One plain bearing is to serve both the bottom rollers and the front idler of a tracked undercarriage, two to a wheel.

- Shaft: fixed, hardened and ground, 44.87 mm.
- Wheel hub: 55 mm bore, 29 mm long, opening into an oil chamber at its inner end. At its outer end is a 70 mm recess.
- A fixed collar, 57.5 mm across, faces the recess, 3.3 mm from the hub's seat. It takes the wheel's side thrust, with 0.3 mm of play.
- Load on one bearing: 50 kN on the idler when a stone is trapped, at up to 51 rpm; 22 kN on a roller at up to 200 rpm.
- Oil from the chamber has to reach the collar and the seal beyond it. It is never changed.
- Annual need: 4,800.

Slow turning under high load, with oil for life, suits phosphor bronze on a hardened shaft. At worst the pressure is 50 kN / (45 x 29 mm) = 38 MPa, and that only while a stone passes.

The body is 29 mm long and fills the hub's bore. Its outside is 55.05 mm, a press fit. The bore is turned to 45 mm, so that running play remains after pressing closes it.

Side thrust goes to a flange, 68 mm across and 3 mm thick, made in one with the body. That leaves the 0.3 mm of play at the collar and saves a separate thrust washer.

A plain bore would cut the collar and seal off from the oil. Two opposite grooves, 4 mm wide and 1.5 mm deep, therefore run the bush's full length. They continue across the flange's face 1 mm deep.

The part in OpenSCAD (millimetres):

```openscad
// Bush. Two grooves lead the oil along the bore and across the thrust face to the seal.

$fn = 192;
eps = 0.01;

PRESS = 0.05;
JOURNAL_D = 45;
BUSH_D = 55;
BUSH_L = 29;
BUSH_FLANGE_D = 68;
BUSH_FLANGE_T = 3;
OIL_GROOVE = [4, 1];

END_CHAMFER = 1;
FLANGE_CHAMFER = 0.5;

width = OIL_GROOVE[0];
depth = OIL_GROOVE[1];

// Half the section of the bush, as [radius, z].
module section() {
    bore = JOURNAL_D / 2;
    outside = (BUSH_D + PRESS) / 2;
    flange = BUSH_FLANGE_D / 2;

    polygon([
        [bore, -BUSH_L + END_CHAMFER],
        [bore + END_CHAMFER, -BUSH_L],
        [outside - END_CHAMFER, -BUSH_L],
        [outside, -BUSH_L + END_CHAMFER],
        [outside, 0],
        [flange, 0],
        [flange, BUSH_FLANGE_T - FLANGE_CHAMFER],
        [flange - FLANGE_CHAMFER, BUSH_FLANGE_T],
        [bore + FLANGE_CHAMFER, BUSH_FLANGE_T],
        [bore, BUSH_FLANGE_T - FLANGE_CHAMFER]
    ]);
}

module bush() {
    difference() {
        rotate_extrude() section();

        // Grooves along the bore
        translate([-(JOURNAL_D + 3 * depth) / 2, -width / 2, -BUSH_L - eps])
            cube([JOURNAL_D + 3 * depth, width, BUSH_L + BUSH_FLANGE_T + 2 * eps]);

        // Grooves across the thrust face
        translate([-BUSH_FLANGE_D / 2 - eps, -width / 2, BUSH_FLANGE_T - depth])
            cube([BUSH_FLANGE_D + 2 * eps, width, depth + eps]);
    }
}

bush();
```
